The forearm table of a walking frame hangs between two top rails on four short connectors. Each spans from a 32 mm tube, which belongs to the table for good, to a parallel 38 mm rail at the same height, 120 mm away between axes. The table must come off the rails. At each connector an M8 x 60 screw passes through the rail from its far side, with its head seated 19 mm beyond the rail's axis. A user who leans on one rear corner of the table can put 2 kN on a single connector, and the table must not rock about the screw. 600 are needed a year.

A solid 30 mm bar takes the screw's thread directly, where a tube would need a welded nut or plug. Strength is ample: 2,000 N × 104 mm at the weld is 208 N·m, or 78 MPa in S235.

Both ends are coped to the tubes they meet, 32 mm at the table's tube for the weld and 38 mm at the rail. The second cope does the locating. Pulled up by the screw, it cradles the rail, so the table cannot turn about the screw's axis. The tips of the copes are cut blunt, which makes the piece 98 mm long overall.

The M8 thread runs to 45 mm from the rail's axis, and the screw's tip reaches 41 mm. That gives 22 mm of engagement with 4 mm to spare. Sawing, coping and one tapped hole are all the work it needs.

CAD program (build123d, mm):

```python
"""Table stub. From the grip tube's axis to the top rail's."""

from build123d import *

HOOP_X = 360
TUBE = 38
SMALL_TUBE = 32
GRIP_X = 240
STUB, STUB_BLUNT, STUB_THREAD = 30, (9, 13), 32
PITCH = {3: 0.5, 4: 0.7, 5: 0.8, 6: 1, 8: 1.25, 10: 1.5, 12: 1.75}  # ISO metric coarse
CUT, UP = Mode.SUBTRACT, (Align.CENTER, Align.CENTER, Align.MIN)
X = Vector(1, 0, 0)


def bar(d, start, end, mode=Mode.ADD):
    """A round bar, or with CUT a hole, from point to point."""
    way = Vector(end) - Vector(start)
    with Locations(Plane(start, z_dir=way)):
        Cylinder(d / 2, way.length, align=UP, mode=mode)


def tapped(d, mouth, way, depth):
    """A blind tapped hole: the thread, and the tap drill three pitches deeper."""
    bar(d, mouth, Vector(mouth) + way * depth, CUT)
    bar(round(d - PITCH[d] + 0.01, 1), mouth, Vector(mouth) + way * (depth + 3 * PITCH[d]), CUT)


reach = HOOP_X - GRIP_X
with BuildPart() as stub:
    bar(STUB, (STUB_BLUNT[0], 0, 0), (reach - STUB_BLUNT[1], 0, 0))
    bar(SMALL_TUBE, (0, -STUB, 0), (0, STUB, 0), CUT)
    bar(TUBE, (reach, -STUB, 0), (reach, STUB, 0), CUT)
    tapped(8, (reach - STUB_BLUNT[1], 0, 0), -X, STUB_THREAD)

result = stub.part
```
